The battery of a hand-carried instrument must not rattle in its bay. The pack weighs 150 g and its top face is 56 × 70 mm. It rests on a door below, and 1.5 mm of space is left between its top and the flat plastic roof of the bay. Fill that space with something that keeps the pack down on the door when the instrument is shaken at up to 5 g.

Taking the middle of the roof as datum, stay clear of a spring contact block that covers y −32 to −24, 16 wide, and of a key rib at x 26 to 30, y 20. The pack is changed from below now and then, so the part has to stay behind on the roof. 2,000 a year.

Five g on 150 g is 7.4 N, so the pad has to push harder than that while squeezed into 1.5 mm, and still do so where tolerances widen the space. Foam does this and takes up the tolerances of pack, bay and door as well.

I make it 2 mm thick, which squeezes it by a quarter. At 40 × 40 mm it has about 1,600 mm², so a grade giving 10 kPa at that squeeze pushes with 16 N. In a space of 1.7 mm the squeeze drops from 0.5 to 0.3 mm and the push to about 10 N, which still holds the pack. A grade of 5 kPa would start at 8 N and drop to about 5 N, which is too little. A smaller pad would need stiffer foam for the same push, and that push would change just as much with tolerance.

The square ends at y −20, 4 mm short of the contact block, and at x 20, 6 mm short of the rib. It is cut from sheet on a steel-rule die, with 2 mm corners, and glued to the roof.

The model, in FreeCAD:

```python
"""Battery pad."""

import FreeCAD as App
import Part
from FreeCAD import Vector

thickness = 2

pad = Part.makeBox(40, 40, thickness, Vector(-20, -20, 0))
vertical_edges = [
    e for e in pad.Edges
    if abs(e.Vertexes[0].Z - e.Vertexes[1].Z) > thickness / 2
]
result = pad.makeFillet(2, vertical_edges)

Part.show(result)
```
